In a robot's gripper, a motor's M3 screw must swing a flat cam by way of this slider. Measured from the screw's axis, a parallel guide rod of 3 mm diameter lies 8.6 mm to one side at the same height, the cam is a 2 mm plate from 2.5 to 4.5 mm below, with a slot 3.2 mm wide that crosses under the screw, and a cover lies 2.6 mm above. The slider travels 21 mm between two blocks 28.2 mm apart, pulls with up to 50 N, and at one end of its travel the slot stands 40 degrees askew and pushes it sideways; 20 are made a year, and they run almost dry.

Three features must line up: a thread for the screw, a bore for the rod and a peg for the slot. They come from one piece of brass C360, which cuts cleanly and runs well on steel.

The body is 14.6 mm wide, 7 mm long and 4.6 mm high. That leaves 0.2 mm over the cam, 0.3 mm under the cover and 0.2 mm of spare travel. Seven millimetres of M3 thread are 14 turns. The rod's bore is reamed to 3.05 mm over the full length, so the rod takes the side push and the tilt along the travel. A round rod can't keep the slider from rolling about it, so the screw does that besides pulling. The side push, 50 N × tan 40° = 42 N, acts 3.35 mm below both axes, and the screw stands 8.6 mm from the rod: 42 N × 3.35 mm / 8.6 mm = 16 N across the thread. On 3 mm × 7 mm that is 0.8 MPa, which is light for brass on steel.

The peg is 3 mm in diameter and 1.9 mm long, milled from the solid. It enters the cam by 1.7 mm and stays off the floor below. Where the slot stands askew the peg takes 50 N / cos 40° = 65 N, about 1 mm below the body: 65 N × 1.05 mm on 2.65 mm³ is 26 MPa at its root.

The walls over and under the thread and bore are thin, 0.8 mm, because the height is limited.

CAD program (build123d, mm):

```python
"""Slider. The screw's axis is y. The rod takes the peg's side load and its tilt along the travel; the screw pulls, and keeps the slider from rolling about the rod."""

from build123d import *

CUT = Mode.SUBTRACT
DOWN = (0, 0, -1)
REAR = (0, 1, 0)
SLIDER_X = (-11.6, 3)
SLIDER_L = 7
SLIDER_H = 4.6
SLIDER_PEG = (3, 1.9)
ROD_BORE = 3.05
ROD_OFF = -8.6


def block(x0, x1, y0, y1, z0, z1, mode=Mode.ADD):
    with Locations((min(x0, x1), min(y0, y1), min(z0, z1))):
        Box(abs(x1 - x0), abs(y1 - y0), abs(z1 - z0), align=Align.MIN, mode=mode)


def rod(d, start, way, length, mode=Mode.ADD):
    with Locations(Plane(start, z_dir=way)):
        Cylinder(d / 2, length, align=(Align.CENTER, Align.CENTER, Align.MIN), mode=mode)


with BuildPart() as part:
    block(*SLIDER_X, -SLIDER_L / 2, SLIDER_L / 2, -SLIDER_H / 2, SLIDER_H / 2)
    rod(3, (0, -SLIDER_L / 2, 0), REAR, SLIDER_L, CUT)
    rod(ROD_BORE, (ROD_OFF, -SLIDER_L / 2, 0), REAR, SLIDER_L, CUT)
    rod(SLIDER_PEG[0], (0, 0, -SLIDER_H / 2), DOWN, SLIDER_PEG[1])

result = part.part
```
